By turning this part, an electrician closes a clamp on a plug's cable. It turns on the plug's tail without moving along it, and must never come off. Distances run back from the flange it runs against, 64.6 mm across.
- Tail: 58.4 mm outside, 9 mm long, with a 60.2 mm bead whose front edge is at 3 mm.
- Clamp: keyed to the tail; male thread M54, pitch 2, three starts, from 9 to 18.5 mm when open. It must be drawn back up to 9.5 mm, then stop.
- Clamp fingers: their backs slope from 36.9 mm across at 16 mm to 24.4 mm at 26 mm. Something fixed here has to push them inward.
- Cable: up to 22 mm, leaving at the rear and bent about in use.
- Load: 4 Nm by hand, about 360 N of thread pull; 100 N on the cable.
- A soft grip layer will cover the outside.
- Outdoors, 200,000 a year.

The nut must snap on once and then carry thrust, which suits tough PA6. A ridge of 58.8 mm bore passes the 60.2 mm bead, stretching by 0.7 / 29.4 = 2.4% if the tail doesn't give, and then hooks 0.7 mm behind it all round.

The thread runs from 10 to 28 mm, so at least 8 mm stays engaged at both ends of travel. A ledge at 28 mm stops the clamp after 9.5 mm.

The rear end is closed, apart from a 24.4 mm cable hole. Round this hole stands a lip with its edge at 25.7 mm, where the sloped fingers ride in. Thread and lip are in the same piece, so the clamping thrust never reaches the bead. Twelve ribs back the lip and also hold the nut while the mould's thread sleeve unscrews. The hole flares outward with a 3 mm radius to spare the bent cable.

The ridge is ramped on both sides, which lets it strip off the core.

The part in FreeCAD (millimetres):

```python
"""Gland nut, built along z: the flange that it runs against is at z = -102, and the cable leaves toward -z."""

import FreeCAD as App
import Part
from FreeCAD import Vector
from math import radians, sin, tan

PLAY = 0.2  # between moulded pieces
DRAFT = 0.6
LEAD_IN = 0.5
FLANGE_Z = -102
GLAND_R = 54 / 2
GLAND_STROKE = 9.5
GLAND_Z = -120.5
TAIL_R = 29.2
TAIL_Z = -111
BEAD_Z = -105
BEAD = 0.9
BEAD_FLANK = 30
THREAD_Z, THREAD_END_Z = TAIL_Z - 1, GLAND_Z - GLAND_STROKE
ENTRY_R, LIP_Z, END_WALL, BELL, END_RIBS, END_RIB_W = 12.2, -127.7, 2.8, 3, 12, 1.4
NUT_Z = FLANGE_Z - PLAY
SKIN_Z = -104
END_Z = -134
CAP_Z = -136
NUT_RIM_R = 32.9
NUT_ARC = [(32.1, SKIN_Z), (30.7, -119), (28.3, END_Z)]


def outline(*corners):
    """The edges of an open polyline, (radius, z); a corner's third number rounds it."""
    points = [Vector(c[0], 0, c[1]) for c in corners]
    edges = []
    start = points[0]
    for i in range(1, len(points)):
        point = points[i]
        if len(corners[i]) == 3:
            radius = corners[i][2]
            back = (points[i - 1] - point).normalize()
            ahead = (points[i + 1] - point).normalize()
            half = back.getAngle(ahead) / 2
            first = point + back * (radius / tan(half))
            middle = point + (back + ahead).normalize() * (radius / sin(half) - radius)
            last = point + ahead * (radius / tan(half))
            edges.append(Part.LineSegment(start, first).toShape())
            edges.append(Part.Arc(first, middle, last).toShape())
            start = last
        else:
            edges.append(Part.LineSegment(start, point).toShape())
            start = point
    return edges


def revolved(edges):
    """The solid of half a section, turned about the z axis."""
    return Part.Face(Part.Wire(edges)).revolve(Vector(0, 0, 0), Vector(0, 0, 1), 360)


def lean(length, angle=DRAFT):
    return abs(length) * tan(radians(angle))


def nut_blank():
    """The nut's outside, under its skin."""
    corner = (NUT_ARC[-1][0] - 0.4, CAP_Z)
    arc = Part.Arc(*[Vector(r, 0, z) for r, z in NUT_ARC]).toShape()
    return revolved([arc] + outline(
        NUT_ARC[-1], (*corner, 2), (0, CAP_Z), (0, NUT_Z), (NUT_RIM_R, NUT_Z, 0.6), (NUT_RIM_R, SKIN_Z), NUT_ARC[0]))


bore, groove, catch = TAIL_R + PLAY, TAIL_R + BEAD + PLAY, BEAD_Z + 0.1
floor, lip, ledge = CAP_Z + END_WALL, ENTRY_R + END_WALL, GLAND_R - 1.2

# Snap groove, thread, the clamp's stop, and the closed end with its lip and bell mouth
cavity = revolved(outline(
    (0, NUT_Z), (groove, NUT_Z), (bore, NUT_Z - 1.6), (bore, catch), (groove, catch - lean(BEAD, BEAD_FLANK)),
    (groove, BEAD_Z - 2 * BEAD), (TAIL_R, TAIL_Z - LEAD_IN), (GLAND_R + LEAD_IN, THREAD_Z + LEAD_IN), (GLAND_R, THREAD_Z),
    (GLAND_R, THREAD_END_Z), (ledge, THREAD_END_Z), (ledge - PLAY, floor, 1.2), (lip + PLAY, floor, 1.2), (lip, LIP_Z, 0.5),
    (ENTRY_R, LIP_Z, 1.5), (ENTRY_R + PLAY, CAP_Z, BELL), (ledge, CAP_Z), (0, CAP_Z - 1), (0, NUT_Z)))
nut = nut_blank().cut(cavity)

# Ribs inside the end back the lip, and hold the nut while its core unscrews
height = THREAD_END_Z - floor
taper = lean(height, 1)
inner, outer, side = lip - 0.5, ledge + 0.5, END_RIB_W / 2
rib = Part.makeWedge(
    inner, 0, -side, -side + taper, inner + taper,
    outer, height, side, side - taper, outer - taper)
rib.rotate(Vector(0, 0, 0), Vector(1, 0, 0), 90)  # the wedge narrows along y: stand it up
rib.translate(Vector(0, 0, floor))
ribs = [rib.rotated(Vector(0, 0, 0), Vector(0, 0, 1), i * 360 / END_RIBS) for i in range(END_RIBS)]
nut = nut.fuse(ribs).removeSplitter()

result = nut
Part.show(result)
```
